Six slotted 15 kg test weights hang in a stack on a rod, each nested 5 mm into the next, and a small four-armed clamp on the rod keeps the top one from lifting out. This part is one arm, set at 90° to its neighbours on a steel hub 54 mm across and 58 mm high whose underside rests on the top weight's boss, 155 mm across. Allow for a 200 N knock at the arm's tip; with four to a machine, 120 are made a year.

The arm needs a flat underside level with the hub's, so that it bears on the boss, and a deep root for the weld. A flat plate on edge gives both. I laser-cut it from 15 mm S235 and weld it to the hub, and it is painted with the hub.

It is 91 mm long, which takes it from the hub to a radius of 118 mm, past the boss's edge at 77.5 mm. If an arm stands over the boss's slot, the other three still bear on it.

The root is 56 mm high, 2 mm short of the hub's top, which leaves a ledge for the weld. After 14 mm the top slopes to a 10 mm tip, because the bending moment falls to nothing there. A 200 N knock at the tip gives 18 N m at the root. That is 2.3 MPa if it comes from above or below, and 8.7 MPa if it comes from the side, across the 15 mm, so strength doesn't set any size.

CAD program (CadQuery, mm):

```python
"""Spider rib, lying on its side: x runs outward from the hub's face, y up from the underside, and z through the plate."""

import cadquery as cq

SPIDER_H = 58
SPIDER_HUB = 54
SPIDER_R = 118
SPIDER_RIB = 15

length = SPIDER_R - SPIDER_HUB / 2

result = (
    cq.Workplane("XY")
    .polyline([(0, 0), (length, 0), (length, 10), (14, SPIDER_H - 2), (0, SPIDER_H - 2)])
    .close()
    .extrude(SPIDER_RIB)
)
```
